Each of a pool robot's four wheels needs a cover on its open outer face, which also keeps the track from walking off sideways. 120,000 a year.

From the wheel's outer face, outward positive:

- Wheel: drum bore Ø145.5 mm; three bosses for 3.5 mm tapping screws, flush with the face, at 31 mm radius. The drum is free to 11 mm deep near the hooks named below; elsewhere twelve radial ribs, which run out to its bore, come up to 3.5 mm below the face. In the middle an axle cap, Ø42 mm, stands out to 1.9 mm.
- Track lugs: inner ends at 75.5 mm radius; they reach out to 2 mm.
- A fixed panel beside the wheel begins at 80.2 mm radius.
- A decorative trim, up to 67.5 mm radius and 4.3 mm high, snaps on with three hooks at 47 mm radius, in line with the screws. They are 6 mm wide, 1.7 mm thick and catch 11 mm under the trim.
- Laid on its side full of water, the robot puts 130 N on each cover.
- Sun, pool water, knocks against walls.

The cover must stop the lugs, so it reaches past their ends: 79 mm radius against 75.5 mm, a lap of 3.5 mm. That still leaves 1.2 mm to the fixed panel. Its back lies 3 mm off the wheel's face, 1 mm clear of the lugs and of the axle cap.

The plate is 3 mm of ASA, for the sun. Round its edge a rim rises to 7.5 mm. It takes the knocks and the 130 N, and the trim lies below it. The rim is hollow behind, so it cools evenly.

A thin spigot enters the drum by 3 mm with about 0.3 mm of play a side and centres the cover; the screws only clamp it. Their heads sit in wells, under the trim. At each hook a window 11 mm deep runs through the plate and a sleeve behind it, and the hook catches under the sleeve's end. The face stays round and unhanded, so one moulding serves all four wheels.

The part in build123d (millimetres):

```python
"""Wheel cover. z points outward; z = 0 is the plate's back, 3 mm outside the wheel's outer face."""

import math
from build123d import *

DRAFT = 0.7
DRUM_BORE = 72.6
COVER_R = 79
COVER_WALL = 3
COVER_RIM = 7.5
COVER_SCREW_R, COVER_WELL, TRIM_HOOK_R, HOOK_REACH = 31, 3, 47, 11
CLEAR = {2.2: 2.4, 2.9: 3.2, 3.5: 3.8, 4.2: 4.5}


def slope(degrees):
    return math.tan(math.radians(degrees))


def oblong(length, width, r=0, x=0, y=0):
    return tuple((x + a * length / 2, y + b * width / 2, r) for a, b in ((1, 1), (-1, 1), (-1, -1), (1, -1)))


def turns(corners):
    """Each corner with its radius and the directions into and out of it."""
    points = [Vector(c[0], c[1]) for c in corners]
    for k, p in enumerate(points):
        yield p, corners[k][2] if len(corners[k]) > 2 else 0, (p - points[k - 1]).normalized(), (points[(k + 1) % len(points)] - p).normalized()


def grown(corners, by):
    """The same outline, moved outward."""
    sense = math.copysign(1, sum(a[0] * b[1] - a[1] * b[0] for a, b in zip(corners, (*corners[1:], corners[0]))))
    out = []
    for p, r, u, v in turns(corners):
        q = p + (u + v).cross(Vector(0, 0, sense)) * (by / (1 + u.dot(v)))
        out.append((q.X, q.Y, max(r + by * sense * math.copysign(1, u.cross(v).Z), 0.3) if r else 0))
    return tuple(out)


def outline(corners, z=0):
    """A closed wire through corners (x, y) or (x, y, radius)."""
    ends, edges, up = [], [], Vector(0, 0, z)
    for p, r, u, v in turns(corners):
        back = r * math.tan(math.acos(max(-1, min(1, u.dot(v)))) / 2)
        ends.append((p - u * back + up, p + v * back + up, u))
    for (a, b, u), (c, _, _) in zip(ends, ends[1:] + ends[:1]):
        if (b - a).length > 1e-6:
            edges.append(Edge.make_tangent_arc(a, u, b))
        edges.append(Edge.make_line(b, c))
    return Wire(edges)


def prism(corners, z0, z1, draft=DRAFT):
    """The outline at z0, narrowing toward z1."""
    if not draft:
        return Solid.extrude(Face(outline(corners, z0)), (0, 0, z1 - z0))
    return Solid.make_loft([outline(corners, z0), outline(grown(corners, -abs(z1 - z0) * slope(draft)), z1)], ruled=True)


def peg(x, y, z0, z1, d, draft=DRAFT):
    """A boss or a core pin, d across at z0, narrowing toward z1."""
    height, base = abs(z1 - z0), Plane((x, y, z0), (1, 0, 0), (0, 0, z1 - z0))
    return Solid.make_cone(d / 2, d / 2 - height * slope(draft), height, base) if draft else Solid.make_cylinder(d / 2, height, base)


def turned(profile, angle=360):
    return Solid.revolve(Face(Plane.XZ * outline(profile)), angle, Axis.Z)


def ring_of(shape, count, start=0):
    return [Rot(0, 0, start + 360 * k / count) * shape for k in range(count)]


HOOK_WINDOW = oblong(3.2, 6.6, 0, -1.5)


def collar():
    """The sleeve on which a hook catches, and the window through it."""
    return prism(grown(HOOK_WINDOW, 1.7), -1, -HOOK_REACH), prism(HOOK_WINDOW, 0, -HOOK_REACH)


r, t, sleeve, window = COVER_R, COVER_WALL, *collar()
with BuildPart() as cover:
    add(turned(((0, 0), (r - 9, 0), (r - 4.4, COVER_RIM - t), (r - 2.6, COVER_RIM - t), (r - 2.4, 0), (r, 0), (r - 0.15, COVER_RIM, 2.5),
                (r - 5.5, COVER_RIM, 2), (r - 10, t, 3), (0, t))))
    # A spigot that centres it in the drum, wells for its screws and sleeves for the trim's hooks
    spigot = DRUM_BORE - 0.2
    add(turned(((spigot - 1.9, 2.5), (spigot - 1.7, -6), (spigot - 0.6, -6), (spigot, -5.4), (spigot + 0.15, 4))))
    add(ring_of(peg(COVER_SCREW_R, 0, 0, -COVER_WELL, 12), 3) + ring_of(Pos(TRIM_HOOK_R, 0, t) * sleeve, 3))
    add(ring_of(peg(COVER_SCREW_R, 0, t, t - COVER_WELL, 7.6) + peg(COVER_SCREW_R, 0, t, -COVER_WELL, CLEAR[3.5], 0), 3), mode=Mode.SUBTRACT)
    add(ring_of(Pos(TRIM_HOOK_R, 0, t) * window, 3), mode=Mode.SUBTRACT)

result = cover.part
```
